This stem pulls up the middle of a suction pad with 500 N, and it also keeps the lever above from twisting. Measure from the top of the steel plate that it is fixed to for good.

- The plate is 2.5 mm thick with a 6.2 mm round hole. Under it lie 3 mm of rubber, of which at least 1.5 mm must remain.
- A square guide, 8.5 mm wide narrowing to 8.3, surrounds the stem from 7 to 19.5 mm up. The stem slides in it by 4.7 mm.
- A washer with an 8.4 mm square hole drops over the top.
- A 4 mm cross pin sits 29.5 mm up and must turn freely.
- The lever's cheeks stand 8.6 mm apart. As they swing, their slot clears only 7 mm round the pin's axis.

We build 100,000 lifters a year with one stem each. Damp sites are normal.

A square section, 8 mm across the flats, stops the lever from twisting and leaves 0.3 mm of play in the tightest part of the guide. At 100,000 a year, cold heading beats milling flats on bar. C10C heads well and is soft enough to rivet. The corners stay rounded at 10.8 mm, so the die needn't fill sharp edges.

The eye is drilled to 4.1 mm for a turning fit. Beside it 3.9 x 8 mm of steel remain, which carry 500 N at 16 MPa. The stem ends 5 mm above the pin, with a coned tip that finds the washer's hole and stays about 6.1 mm from the pin's axis, inside the slot.

Below, a shoulder sits on the plate and a 6 mm tail passes through. Its end is riveted to a head 9 mm wide and 1.2 mm high, which leaves 1.8 mm of rubber. Zinc plating goes on before riveting.

CAD program (CadQuery, mm):

```python
"""Stem. Square, with a coned tip; before riveting, the tail is longer by the volume of its head.

z = 0 is the underside of the rubber, 5.5 mm below the top of the plate.
"""

import cadquery as cq

PLATE_T = 2.5
PLATE_Z = 3
PLATE_TOP = PLATE_Z + PLATE_T
TOP_Z = 25
WASHER_T = 1.5
STEM = 8
STEM_CORNERS = 10.8
STEM_OVER_PIN, TIP_D, TIP_H = 5, 7, 2.5
TAIL_D = 6
RIVET_D = 9
RIVET_H = 1.2
TAIL_L = PLATE_T + RIVET_H * (RIVET_D / TAIL_D) ** 2  # before riveting
EYE_D = 4.1
CAM_LOW = 8.5
PIN_Z = TOP_Z + WASHER_T + CAM_LOW
STEM_TOP = PIN_Z + STEM_OVER_PIN
riveted = True

top, corner, tail = STEM_TOP, STEM_CORNERS / 2, TAIL_D / 2
stem = (
    cq.Workplane("XZ")
    .polyline([(0, PLATE_TOP), (corner, PLATE_TOP), (corner, top - TIP_H), (TIP_D / 2, top), (0, top)])
    .close()
    .revolve(360, (0, 0), (0, 1))
    .intersect(cq.Workplane("XY").box(STEM, STEM, 2 * top))
)
stem = stem.union(
    cq.Workplane("XY", origin=(0, 0, PLATE_TOP)).circle(tail).extrude(-PLATE_T if riveted else -TAIL_L)
)
if riveted:
    stem = stem.union(cq.Workplane("XY", origin=(0, 0, PLATE_Z)).circle(RIVET_D / 2).extrude(-RIVET_H))
stem = stem.cut(cq.Workplane("XZ", origin=(0, 0, PIN_Z)).circle(EYE_D / 2).extrude(STEM, both=True))

result = stem
```
